Dirty air and water shoot into a vacuum cleaner's steel tank through its side. This part sits inside the wall at the inlet and sends the stream down. Distances are from the tank's upright axis; x and z are from the inlet's centre.
- Tank wall: inner radius 198.2 mm, with a 65 mm hole.
- A hose cuff with a 58 mm nose enters from outside. Room for this part outside the wall ends at 221 mm.
- An outer housing has four screw bosses through the wall at x ±35, z ±25 mm, for 4.8 × 22 mm screws driven from inside. The bosses end 196 mm from the axis.
- A 3 mm sponge gasket, 94 × 86 mm, lies against the wall and needs 10 to 35 % squeeze.
- The filter bag hangs within 137 mm of the axis.
- Grit, water, detergents.
- 20,000 a year.

The part is a short pipe with a domed end and a mouth in its underside, on a curved plate. PP takes grit and detergent, and one injection moulding does it all.

The pipe reaches through the wall to meet the cuff. Its bore narrows from 58.5 to 57.6 mm, so the 58 mm nose wedges tight. The dome ends 141 mm from the axis, short of the bag. A 26 mm radius inside leads the flow round to the mouth, which is up to 52 mm wide and about 42 mm long.

The plate, 101 × 92 mm, follows the tank's curve. Its rim bears on the steel and leaves 2.2 mm for the gasket, so the squeeze is 0.8/3 = 27 % however hard the screws are driven. The screws get level seats on the curved plate.

The mouth is shaped so that the two mould halves shut on each other there, without a slide. Alone, this also cuts away the dome's end from about 10 mm below the centre, so over a quarter of the bore looks straight at the bag, and grit there flies at the felt instead of going down. An apron, 3 mm thick, therefore carries the dome's end on straight down, but only within 26 mm of the bore's centre line at the bottom and 27 mm at the sides. There the core that shapes the bore can shape its inner face too; wider corners would be trapped behind the plate. The slit left round the edge, under 3 mm, gives the mould halves a slope of over 3° to shut on, so it still needs no slide. Through this slit some 6 % of the bore still looks at the bag.

The part in CadQuery (millimetres):

```python
"""Deflector. The origin is on the tank's upright axis, level with the inlet's centre; Z points out of the wall and Y up, so the brief's z is y here."""

import cadquery as cq

wall = 3
tank_r = 199
sheet = 0.8
spigot_r = 32
inlet_face = 246
collar_l = 18
lug_gap = 7
inlet_screws = [(x, z) for x in (-35, 35) for z in (-25, 25)]
seal_gap = 2.2
inlet_seat = 187.5
pad_r = tank_r - sheet - seal_gap
pad_rim = 2.4
flange_size = (101, 92)


def turned(*points):
    """A body of revolution about Z through (r, z) points."""
    return cq.Workplane("XZ").polyline(points).close().revolve(360, (0, 0, 0), (0, 1, 0))


def cone(r0, z0, r1, z1):
    return turned((0, z0), (r0, z0), (r1, z1), (0, z1))


def tapered(outline, z0, z1, angle):
    """An outline at z0, extruded to z1; it narrows toward z1 by the draft angle."""
    return cq.Workplane("XY", origin=(0, 0, z0)).placeSketch(outline).extrude(z1 - z0, taper=angle)


def slab(width, height, radius):
    return cq.Sketch().rect(width, height).vertices().fillet(radius)


def drum(r):
    """The room within r of the tank's axis, for fittings built along Z, which points out of the wall."""
    return cq.Workplane("XZ").circle(r).extrude(100, both=True)


def pad_recess(size):
    """The room for the seals, inside the pad's rim."""
    width, height = size
    outline = slab(width - 2 * pad_rim, height - 2 * pad_rim, 6 - pad_rim)
    return tapered(outline, tank_r, 165, 1).cut(drum(pad_r))


def wall_pad(size, screws, seat):
    """A plate inside the tank, with level seats for its screws; its rim bears on the wall and sets the squeeze of the seals."""
    pad = tapered(slab(*size, 6), tank_r, 165, 1).cut(drum(pad_r - wall))
    for x, y in screws:
        pad = pad.union(cone(5.2, seat, 5.6, tank_r).translate((x, y, 0)))
        pad = pad.cut(cone(2.5, seat - 10, 2.9, tank_r).translate((x, y, 0)))
    return pad.intersect(drum(tank_r - sheet)).cut(pad_recess(size))


def hood(t=0):
    """The deflector's dome and spigot; with t, the passage in them, which tapers for the hose cuff."""
    end = inlet_face - collar_l - lug_gap + t
    return (
        turned(
            (0, 141 + t),
            (spigot_r - 0.7 - t, 141 + t),
            (spigot_r - 0.2 - t, pad_r - 2),
            (spigot_r + (0.3 - t if t else -0.5), end),
            (0, end),
        )
        .faces("<Z")
        .edges()
        .fillet(29 - t)
    )


def deflector_mouth():
    return tapered(slab(90, 56, 1), pad_r - wall - 5, 135, -3).translate((0, -40, 0))


def apron():
    """The dome's end, carried straight down in front of the bore; the cone keeps it within reach of the bore's core and gives the mould halves their slope."""
    bend = cq.Workplane("XZ", origin=(0, -8, 171.5)).circle(29).circle(29 - wall).extrude(20)
    return bend.intersect(cone(25.8, 141, 27.6, 170))


result = (
    hood()
    .cut(deflector_mouth())
    .union(apron())
    .union(wall_pad(flange_size, inlet_screws, inlet_seat))
    .cut(hood(wall))
)
```
